In the loading bay of a transfer robot a gap is left between the floor and an end wall. A motor's toothed belt runs behind it, and fingers must not get there.

Datum: floor z = 0; the wall's bay face x = 0, with x into the bay; y = 0 at the side of a belt cover that stands next to the gap.

- The wall's lower edge is at z = 38.1, where it turns into a flange that reaches over the floor to x = 38.
- The belt and its pulleys reach from below y = 0 to y = 104, and come within 22 mm behind the wall's face.
- Cables pass through the same gap from y = 109 on and must not rub.
- The gap runs between two frame tubes, from y = -132 to y = 166. The belt cover stands in it from y = -78 to y = 0.
- The floor has M4 threads at x = 14, y = 18 and y = 88.
- It must come off with a hand tool to reach the belt.
- Load: a pushing hand. 60 a year.

A plain angle of 1.52 mm DC01 is enough: laser-cut, one bend, powder coated like the bay around it.

The upright leg is 35.1 mm high and stands in line with the wall's face, which leaves a 3 mm gap under the wall. A fingertip can't pass that to a belt 22 mm behind. Shutting the gap completely would make the guard catch on the flange when it is drawn out into the bay.

It is 102 mm wide. It starts 2 mm from the belt cover and ends at y = 104, where the pulley ends, so the nearest cable passes at least 5 mm from its edge. The foot runs 22 mm into the bay, with two 4.5 mm holes over the floor's threads, where a short angled hex key reaches them under the flange.

The guard alone doesn't keep fingers out: it leaves the gap open for 62 mm beside it, where the cables fill only a part of it, and for 54 mm on the belt cover's other side. From either opening a pulley is little more than 40 mm away. A wider guard is no cure: the belt cover stands in its way on one side, and on the other it would have to come off over the cables. So the bay's designer is asked for two more pieces of the same angle, as parts of their own, which leave no gap over 3 mm at their ends. A plain one runs from y = -129 to y = -80. The other, from y = 106 to y = 163, stays in place: its leg has a slot 44 mm wide and 15 mm high, centred 21 mm above the floor, for a split rubber grip that keeps the six cables off the edge. Side by side they take 35 mm, which leaves 9 mm for the rubber between them, and the nearest one is led 5 mm further over.

Each of these two pieces has two screws of its own. The floor's designer is asked for four more M4 threads at x = 14: at y = -119, -90, 120 and 149. Until both pieces are in, fingers can reach the pulleys, and the motor must not run.

CAD program (OpenSCAD, mm):

```openscad
// Belt guard. Shuts the gap under the bay's end wall, in front of the motor's belt.
// Here y = 0 is the guard's middle, 53 mm from the belt cover's side.

$fn = 96;

SKIN = 1.52;
CLEAR_4 = 4.5;
BOTH = [-1, 1];
TUBE = 38.1;
BELT_GUARD_WIDE = 102;
BELT_GUARD_SCREWS = [14, 70];
eps = 0.01;


// Points on an arc around c, from angle a to angle b.
function arc(c, r, a, b, n = $fn / 4) =
    [for (i = [0:n]) let (t = a + (b - a) * i / n) c + r * [cos(t), sin(t)]];


// Holes that start at the points and go down.
module holes(d, points, deep) {
    for (p = points)
        translate([p.x, p.y, p.z - deep - eps])
            cylinder(d = d, h = deep + 2 * eps);
}


// The section of a sheet bent up at the origin; the inside radius is one thickness.
module bent(wide, high, thick) {
    radius = thick;
    middle = [thick + radius, thick + radius];
    polygon(concat(
        [[0, high]],
        arc(middle, radius + thick, 180, 270),
        [[wide, 0], [wide, thick]],
        arc(middle, radius, 270, 180),
        [[thick, high]]
    ));
}


GUARD_SCREWS = [for (s = BOTH) [BELT_GUARD_SCREWS[0], s * BELT_GUARD_SCREWS[1] / 2]];

difference() {
    rotate([90, 0, 0])
        linear_extrude(BELT_GUARD_WIDE, center = true)
            bent(BELT_GUARD_SCREWS[0] + 8, TUBE - 3, SKIN);
    holes(CLEAR_4, [for (p = GUARD_SCREWS) [p.x, p.y, SKIN]], SKIN);
}
```
